A robot joint's frameless motor needs a housing that can be taken out as one unit. Datum: the rear face of the gear's adapter; plus is rearward.

- Adapter: bore Ø52.8, 4.8 deep, to be sealed against grease; four M3 threads on Ø66.5 at 33.75°, 146.25°, 213.75° and 326.25°.
- Shaft seal 30 × 37 × 4 from −4.8 to −0.8. Wave washer from 0.2, then a ball bearing 30 × 37 × 4 from 1.2 to 5.2, free to slide.
- Stator Ø60, from 7 to 23; its windings stand out 4.5 at each end, from Ø45.6 to Ø56.4.
- Rear cover: meets you at 35, pilot Ø60, three M2.5 screws on Ø66.5 at 75°, 195° and 315°. The four M3 screws pass through it to the adapter.

The unit must pass a Ø73.5 opening. Cables pass outside at 0°; the motor's leads come out at 120°. Torque is at most 1.4 N m. 1,500 a year.

The torque is small; what matters is that stator and front bearing share one axis. Both seats are therefore turned in one piece of 6061, which also leads the stator's heat away.

The stator is bonded in a Ø60 bore against a 1 mm shoulder. The wall is only 1.5 mm, so the long M3 screws pass outside it with 0.25 mm to spare. A flange of Ø72.5, 5 mm thick, takes the cover screws and still passes the opening.

In front, the nose fits the adapter and has a groove 1.5 wide and 0.75 deep for a 1 mm O-ring. A web of Ø34 bore separates the seal from the wave washer. The bearing seat is 0.01 mm wide of the ring, so that it slides. A trough round its boss clears the windings.

Two notches in the flange let the cables by, and a 6 mm window lets the leads out.

The part in OpenSCAD (millimetres):

```openscad
// Motor housing 20. z runs rearward, and the brief's datum, the adapter's rear face, lies at z = 50.3.

$fn = 96;
eps = 0.1;

BEARING_FIT = 0.005;
EDGE = 0.3;
LEAD_IN = 0.6;
CLEARANCE = 3.4;
COVER_THREAD = 2.5;
BEARING_Z = 3;
BEARING_WIDTH = 10;
BEARING_END = BEARING_Z + BEARING_WIDTH;
NUT_HEIGHT = 3;
FLEX_Z = BEARING_END + NUT_HEIGHT;
THIN_WIDTH = 4;
PRELOAD_HEIGHT = 1;
GLAND_DEPTH = 0.75;  // of the gear's O-rings, in cords
GLAND_WIDTH = 1.5;
ADAPTER_THICKNESS = 5.5;
MOTOR_WALL = 1.5;
MOTOR_FLANGE = 5;
COVER_PILOT = 1.5;
MOTOR_SCREW_ANGLES = [33.75, 146.25, 213.75, 326.25];
COVER_SCREW_ANGLES = [75, 195, 315];
LEAD_ANGLE = 120;
LEAD_WINDOW = 6;
CABLE_NOTCH = 12;
BRAKE_ROOM = 10;

cord = 1;
motor_nose = 26.4;
spline_width = 7.5;
cup_length = 21.3;
stator = 30;
stack = 16;
overhang = 4.5;
front_bore = 18.5;

spline_z = FLEX_Z + cup_length;
motor_z = spline_z + spline_width;
adapter_end = motor_z + ADAPTER_THICKNESS;
seal_z = motor_z + 0.7;
gland = GLAND_DEPTH * cord;
gland_width = GLAND_WIDTH * cord;
nose_ring_z = seal_z + 2.3;
preload_z = seal_z + THIN_WIDTH + 1;
front_z = preload_z + PRELOAD_HEIGHT;
collar_z = front_z + THIN_WIDTH;
stack_z = motor_z + 12.5;
winding_floor = stack_z - overhang - 1;
front_boss = front_bore + 1.5;
web = front_bore - 1.5;
hub_z = stack_z + stack + 0.5;
lead_z = hub_z + 1.7;
cover_z = hub_z + BRAKE_ROOM;
motor_end = cover_z + COVER_PILOT;
motor_wall = stator + MOTOR_WALL;
motor_circle = stator + 3.25;
motor_flange = stator + 6.25;

// The point at a distance from one corner towards another.
function toward(here, other, distance) =
    let (a = [here[0], here[1]], b = [other[0], other[1]])
    a + (b - a) * distance / norm(b - a);

// A closed profile of [r, z] or [r, z, chamfer] as plain points.
function corners(profile) =
    let (n = len(profile))
    [for (i = [0 : n - 1])
        let (here = profile[i], before = profile[(i + n - 1) % n], after = profile[(i + 1) % n])
        each (len(here) == 2 ? [here] : [toward(here, before, here[2]), toward(here, after, here[2])])];

module motor_housing_profile() {
    nose = motor_nose - BEARING_FIT;
    flange = motor_end - MOTOR_FLANGE;
    seal_end = seal_z + THIN_WIDTH;
    seal = front_bore - BEARING_FIT;
    seat = front_bore + BEARING_FIT;  // the front bearing slides on its wave washer

    // the groove for the O-ring that seals the motor in its adapter
    groove_floor = motor_nose - gland;
    low_flank = nose_ring_z - gland_width / 2;
    high_flank = nose_ring_z + gland_width / 2;

    polygon(corners([
        [seal, seal_z, EDGE],
        [nose, seal_z, LEAD_IN],
        [nose, low_flank],
        [groove_floor, low_flank],
        [groove_floor, high_flank],
        [nose, high_flank],
        [nose, adapter_end],
        [motor_wall, adapter_end, EDGE],
        [motor_wall, flange],
        [motor_flange, flange, EDGE],
        [motor_flange, motor_end, EDGE],
        [stator, motor_end, EDGE],
        [stator, stack_z],
        [stator - 1, stack_z],
        [stator - 1, winding_floor],
        [front_boss, winding_floor],
        [front_boss, collar_z],
        [seat, collar_z, EDGE],
        [seat, preload_z],
        [web, preload_z],
        [web, seal_end],
        [seal, seal_end]
    ]));
}

// Cuts through the flange, parallel to the axis.
module flange_holes(r, angles, d) {
    for (angle = angles)
        rotate([0, 0, angle])
            translate([r, 0, motor_end - MOTOR_FLANGE - eps])
                cylinder(d = d, h = MOTOR_FLANGE + 2 * eps);
}

module motor_housing_holes() {
    // motor screws
    flange_holes(motor_circle, MOTOR_SCREW_ANGLES, CLEARANCE);
    // cover screws
    flange_holes(motor_circle, COVER_SCREW_ANGLES, COVER_THREAD);
    // lead window
    rotate([0, 0, LEAD_ANGLE])
        translate([motor_wall - 3, 0, lead_z])
            rotate([0, 90, 0])
                cylinder(d = LEAD_WINDOW, h = 3 + eps);
}

// The notches in which the arm's wires and the motor's leads pass the flange.
module cable_notches() {
    flange_holes(motor_wall + 0.1 + CABLE_NOTCH / 2, [0, LEAD_ANGLE], CABLE_NOTCH);
}

difference() {
    rotate_extrude($fn = 240) motor_housing_profile();
    cable_notches();
    motor_housing_holes();
}
```
